A drone's liquid-cooled engine needs a small header vessel on the deck through which the pilot can see the coolant's level before take-off; the system runs at up to 1.1 bar with hot glycol mixture. Measured up from the deck, an M10 pipe union passes down out of the vessel and through the deck, its head sealing inside on a flat gasket 20 mm across, and the rim of an aluminium filler neck, 28 mm across, must sit at 76 mm, its spigot (23.9 mm across, 12 mm long) reaching down from there. The neck is steadied separately, and 100 are needed a year.

The level has to be visible all round, so the vessel is a clear polycarbonate cup, turned from bar and polished. A hundred a year doesn't call for a mould, and a turned cup has no weld or seam to leak.

The neck fixes the bore at 24 mm, a close fit on its spigot for bonding, and the rim at 28 mm outside, so the wall is 2 mm. At 1.1 bar the hoop stress is 0.11 × 12 / 2 = 0.7 MPa, so the neck decides the wall, not pressure.

The floor is 4 mm thick, because the union's gasket is squeezed against it, and its 10.5 mm hole clears the M10 thread. With a 24 mm bore the 20 mm gasket lies flat. The outer bottom edge has a 1 mm chamfer.

Hot glycol over years can craze polycarbonate, especially near a bonded joint. That needs a soak test.

CAD program (OpenSCAD, mm):

```openscad
// Reservoir.

$fn = 96;

RESERVOIR_D = 28;
RESERVOIR_H = 76;
RESERVOIR_BORE = 24;
RESERVOIR_FLOOR = 4;
PORT_HOLE_D = 10.5;
CHAMFER = 1;
eps = 0.01;

module cup() {
    difference() {
        union() {
            cylinder(h = CHAMFER, r1 = RESERVOIR_D / 2 - CHAMFER, r2 = RESERVOIR_D / 2);
            translate([0, 0, CHAMFER])
                cylinder(h = RESERVOIR_H - CHAMFER, d = RESERVOIR_D);
        }
        translate([0, 0, RESERVOIR_FLOOR])
            cylinder(h = RESERVOIR_H - RESERVOIR_FLOOR + eps, d = RESERVOIR_BORE);
        translate([0, 0, -eps])
            cylinder(h = RESERVOIR_FLOOR + 2 * eps, d = PORT_HOLE_D);
    }
}

cup();
```
